- Catches glue that runs through a slot in a machine's deck and past the slide below it, before it reaches cables and electrics.
- Datum: the slide's underside, midway between its two hangers.
- Hangers: 104 wide, at 150 before and behind the datum. Their bottoms are 12 below it, and each side face has an M4 thread 6 below it.
- The slot above is 59 wide and reaches 221 each way.
- A sensor hangs 16 below the slide; its 3 mm lead has to get out sideways.
- Cables cross underneath, 35 below the datum. Under the slot's front end there is only the machine's bare floor.
- The tray is lowered into the machine with the deck, past screw heads on the frame that end 218 before the datum.
- It carries only drips, and must come off from below.
- Quantity: 150 a year.

Nothing loads this part but a few grams of glue, so 1 mm 5052 sheet is enough, cut by laser and bent twice into a channel.

The walls stand 104 mm apart inside, so they lie against the hangers and take four M4 screws without brackets. The tray is 32 mm deep. That leaves 3 mm over the cables below and 15 mm between its floor and the sensor. The rim ends level with the slide's underside, and the sensor's lead leaves over it, so the tray needs no hole that could leak.

It is 450 mm long, from 217 mm before the middle to 233 behind. At the front it passes the frame's screw heads by 1 mm as the deck is lowered. The first 4 mm of the slot are therefore not covered, and glue that runs through there drops on the bare floor. The ends are open, which saves two bends and their corners; the tray holds drips, but a large spill would run out.

The model, in CadQuery:

```python
"""Drip tray. It hangs on the hangers' sides, and catches what runs through the deck's slot. z = 0 is its underside."""

import cadquery as cq

CLEAR = {2.5: 2.9, 3: 3.4, 4: 4.5, 5: 5.5, 6: 6.6, 8: 9}  # ISO 273 medium
LONG_TRAVEL = 300
SHORT_TRAVEL = 120
FIXING = {LONG_TRAVEL: (-150, 150), SHORT_TRAVEL: (-12, 48)}  # where each slide is bolted down
Y_MIDDLE = 265
HANGER_W = 104
HANGER_FLOOR = 12
DRIP_T, DRIP_H, DRIP_FRONT, DRIP_BACK = 1, 32, 48, 498  # the drip tray under the slide
SHEET_R = 3


def channel(width, z, radius):
    """A bar from the tray's front to its back, its underside at z, with its two long lower edges rounded."""
    return (
        cq.Workplane("XY", origin=(0, front, z))
        .box(width, back - front, DRIP_H, centered=(True, False, False))
        .edges("|Y and <Z")
        .fillet(radius)
    )


side, front, back = HANGER_W / 2, DRIP_FRONT - Y_MIDDLE, DRIP_BACK - Y_MIDDLE
tray = channel(2 * (side + DRIP_T), 0, 2 * DRIP_T).cut(channel(2 * side, DRIP_T, DRIP_T))
tray = tray.edges("|X and >Z").fillet(SHEET_R)

holes = (
    cq.Workplane("YZ")
    .pushPoints([(y, DRIP_H - HANGER_FLOOR / 2) for y in FIXING[LONG_TRAVEL]])
    .circle(CLEAR[4] / 2)
    .extrude(HANGER_W, both=True)
)

result = tray.cut(holes)
```
